This is the frame of a lift-out debris basket for a pool robot, two to a robot, 40,000 a year. Datum: the robot's centre at pool-floor level; x across, y outward, z up.

The basket stands over an inlet of 140 x 16 mm at y = 69. The inlet's collar is 142 x 18 mm at its top, z = 24, and 144 x 20 mm from 1 mm below that down to the floor at z = 19. Ledges carry the basket all round, in a plane through y = 42.8, z = 193.5 that falls 6° outward. They reach in to x = ±141, y = 45 and y = 125; what lies on them has room to x = ±146, y = 42 and y = 128. The side walls at x = ±146 rise 4 to 7 mm above the ledges. The closed lid lands on the basket's rim with a rib and shuts its mouth. At the floor the room is x = ±135 and y = 46 to 85.5; its outer side then runs through y = 90 at z = 62 and 124 at z = 112.

A flap, 1 mm thick with four 3.2 mm holes at x = ±20 and ±60, y = 55, covers the inlet from inside. Filter mesh comes as flat panels 0.3 mm thick. Each basket passes 7.5 m³/h and holds 0.25 kg of wet debris. Owners drop it in carelessly, up to 3 mm off. Moulds may have four slides.

Mesh needs a frame that stays open and rinses clean, so I mould ABS, 2 mm thick and 1.8 mm on the outer side's slope, directly over six mesh panels. They lie on the mould's core, flush with the inside, so debris finds no edge to catch on. Four slides shut on them and leave the windows.

The windows add up to about 580 cm². At 7.5 m³/h the water crosses them at 2.1 litres/s / 0.058 m² = 36 mm/s. Ribs of 7 mm separate the eight windows on the inner side.

The outer side follows the tub and widens upward, which gives room for debris and an open mouth for emptying. The ends flare by 1.8° and the inner side by 0.7°, so the basket leaves both mould and robot easily.

A 2.5 mm rim, sloped at 6°, lies on the ledges. Below, a socket opens to 149 x 25 mm and narrows upward, so it finds the collar from 3 mm aside. In x the rim ends at ±143, which gives 3 mm of play to the side walls and still laps the ledges by 2 mm. A rim out to ±145.4 would leave 0.6 mm, and a basket 3 mm off would hang on a wall before its socket, 3 mm deep, meets the collar. In y the foot's inner side, at y = 47.5, is only 2.5 mm from the ledge at y = 45, so with a sharp edge a basket 3 mm off that way would land on the ledge. A 0.8 mm chamfer on this edge gives 3.3 mm; the flare of the inner side then leads the basket to within 0.5 mm before the rim comes down. Four pegs take the flap and are hot-staked over it.

The model, in CadQuery:

```python
"""Basket. The frame is moulded over its six mesh panels. Its rim lies on ledges all round, and its socket leads it onto the inlet from 3 mm aside."""

from math import cos, radians, sin, tan
import cadquery as cq

WALL = 2.5
FINE_DRAFT = 0.6
INLET_Y, INLET_L, INLET_W, COLLAR_Z = 69, 140, 16, 24
FLAP_T = 1
FLAP_HEM = 11
PEG_D, PEG_HEAD_D, PEG_HEAD_H, SPRUE_PAD = 3.2, 5, 1, 6
BASKET_WALL, BASKET_RIM, BASKET_TOP, BASKET_SLOPE = 2, (143, 42.8, 128), 196, 6  # the rim ends 3 mm short of the side walls
BASKET_X, BASKET_Y, BASKET_END_DRAFT, BASKET_SIDE_DRAFT = 133, 47.5, 1.8, 0.7
BASKET_SPRUE = (0, 51.5)
FOOT_CHAMFER = 0.8  # leads the foot past the inner ledge, and stops short of the sprue pad
BASKET = [(COLLAR_Z, 85), (64, 86), (116, 120), (200, 121.5)]  # its outer side: (z, y)
MESH_T = 0.3


def oblong(length, width, r, at=(0, 0), z=0):
    return cq.Sketch().rect(length, width).vertices().fillet(r).moved(cq.Location(cq.Vector(*at, z)))


def outline(points, r):
    """The face inside an outline, its corners rounded."""
    wire = cq.Wire.makePolygon([cq.Vector(x, y, 0) for x, y in points], close=True)
    return cq.Sketch().face(wire).vertices().fillet(r)


RIM_PLANE = cq.Plane(
    origin=(0, BASKET_RIM[1], BASKET_TOP),
    xDir=(1, 0, 0),
    normal=(0, sin(radians(BASKET_SLOPE)), cos(radians(BASKET_SLOPE))),
)
INLET_PEGS = [(x, -(INLET_W + FLAP_HEM) / 2 - 0.5) for x in (-60, -20, 20, 60)]


def basket_rows(depth=0):
    """(z, half length, y from, y to) of the basket's outside, or of the room in it."""
    rows = [(z + depth * (k == 0), y - depth * (1, 1.1, 1.1, 1)[k]) for k, (z, y) in enumerate(BASKET)]
    flare = lambda z, draft: (z - COLLAR_Z) * tan(radians(draft)) - depth
    return [(z, BASKET_X + flare(z, BASKET_END_DRAFT), BASKET_Y - flare(z, BASKET_SIDE_DRAFT), y) for z, y in rows]


def basket_body(depth=0):
    sections = [oblong(2 * x, y1 - y0, 5 - depth, (0, (y0 + y1) / 2), z) for z, x, y0, y1 in basket_rows(depth)]
    return cq.Workplane().placeSketch(*sections).loft(ruled=True)


def basket_face(a, b, i, depth=BASKET_WALL):
    """The plane of an inner face from row a to row b: i is 1 for an end, 2 for the inner side, 3 for the outer side."""
    rows = basket_rows(depth)
    p, q = (cq.Vector(r[1], 0, r[0]) if i == 1 else cq.Vector(0, r[i], r[0]) for r in (rows[a], rows[b]))
    across = {1: cq.Vector(0, -1, 0), 2: cq.Vector(-1, 0, 0), 3: cq.Vector(1, 0, 0)}[i]
    return cq.Plane(p, across, across.cross(q - p))


END_FACE, INNER_FACE = basket_face(0, 3, 1), basket_face(0, 3, 2)
UPPER_FACE, CORNER_FACE = basket_face(2, 3, 3), basket_face(1, 2, 3)

CORNER_X = 99
END_WINDOWS = [
    outline([(-110, 96), (-56, 96), (-56, 156), (-110, 150)], 3),
    outline([(-77, 10), (-56, 10), (-56, 88), (-106, 88), (-77, 44)], 3),
]
INNER_WINDOWS = [oblong(55, 70, 3, (x, z)) for x in (-93, -31, 31, 93) for z in (46, 123)]
UPPER_WINDOWS = [oblong(118, 52, 3, (x, 33)) for x in (-63, 63)]
CORNER_WINDOWS = [oblong(46, 46, 3, (x, 31)) for x in (-CORNER_X, CORNER_X)]
END_MESH = outline([(-80.5, 5), (-52.5, 5), (-52.5, 160), (-114, 154), (-113, 91), (-80.5, 42)], 2)
INNER_MESH, UPPER_MESH = oblong(249, 155, 2, (0, 84.5)), oblong(252, 60, 2, (0, 33))
CORNER_MESHES = [oblong(54, 54, 2, (x, 31)) for x in (-CORNER_X, CORNER_X)]


def through(windows, plane, way):
    """The windows' prisms, by the way they look out."""
    way = cq.Vector(*way)
    return cq.Compound.makeCompound(
        [
            cq.Solid.extrudeLinear(face.moved(plane.location).translate(way * -1.5), way * 90)
            for window in windows
            for face in window
        ]
    )


def mesh(panels, plane):
    """The panels lie on the mould's core, flush with the basket's inside."""
    return cq.Workplane(plane).placeSketch(*panels).extrude(-MESH_T)


floor, inlet = COLLAR_Z + BASKET_WALL, (0, INLET_Y)
half, y0, y1 = BASKET_RIM


def socket(by, z):
    """The socket's outline at z, moved outward."""
    return oblong(INLET_L + 5.2 + 2 * by, INLET_W + 5.2 + 2 * by, 5.4 + by, inlet, z)


# body, with its foot chamfered and its top cut to the slope of the rim
foot_edge = [
    (BASKET_Y - 1, COLLAR_Z - 1),
    (BASKET_Y + FOOT_CHAMFER + 1, COLLAR_Z - 1),
    (BASKET_Y - 1, COLLAR_Z + FOOT_CHAMFER + 1),
]
basket = (
    basket_body()
    .cut(cq.Workplane("YZ").polyline(foot_edge).close().extrude(BASKET_X, both=True))
    .cut(cq.Workplane(RIM_PLANE).rect(400, 400).extrude(50))
)

# rim, and the room inside
rim = oblong(2 * half, y1 - y0, 3, (0, (y1 - y0) / 2))
basket = basket.union(cq.Workplane(RIM_PLANE).placeSketch(rim).extrude(-WALL)).cut(basket_body(BASKET_WALL))

# windows
end_windows = through(END_WINDOWS, END_FACE, (1, 0, 0))
basket = (
    basket.cut(end_windows)
    .cut(end_windows.mirror("YZ"))
    .cut(through(INNER_WINDOWS, INNER_FACE, (0, -1, 0)))
    .cut(through(UPPER_WINDOWS, UPPER_FACE, (0, 1, 0)))
    .cut(through(CORNER_WINDOWS, CORNER_FACE, (0, 1, 0)))
)

# mesh panels
end_mesh = mesh([END_MESH], END_FACE)
basket = (
    basket.cut(mesh([INNER_MESH], INNER_FACE))
    .cut(mesh([UPPER_MESH], UPPER_FACE))
    .cut(mesh(CORNER_MESHES, CORNER_FACE))
    .cut(end_mesh)
    .cut(end_mesh.mirror("YZ"))
)

# socket and inlet
lead_in = [socket(2, COLLAR_Z - 3), socket(0.1, COLLAR_Z - 0.8), socket(0, COLLAR_Z)]
basket = (
    basket.union(cq.Workplane().placeSketch(socket(2.6, COLLAR_Z)).extrude(-3))
    .cut(cq.Workplane().placeSketch(*lead_in).loft(ruled=True))
    .cut(cq.Workplane().placeSketch(oblong(INLET_L, INLET_W, 3, inlet, COLLAR_Z)).extrude(BASKET_WALL))
)

# sprue pad
sprue_pad = cq.Solid.makeCone(
    SPRUE_PAD / 2,
    SPRUE_PAD / 2 - 3 * tan(radians(FINE_DRAFT)),
    3,
    cq.Vector(*BASKET_SPRUE, COLLAR_Z),
    cq.Vector(0, 0, -1),
)
basket = basket.union(cq.Workplane(obj=sprue_pad))

# the flap's pegs, hot-staked to a head over the flap
necks = cq.Workplane("XY", origin=(0, INLET_Y, floor)).pushPoints(INLET_PEGS).circle(PEG_D / 2).extrude(FLAP_T)
heads = (
    cq.Workplane("XY", origin=(0, INLET_Y, floor + FLAP_T))
    .pushPoints(INLET_PEGS)
    .circle(PEG_HEAD_D / 2)
    .extrude(PEG_HEAD_H)
)
result = basket.union(necks).union(heads)
```
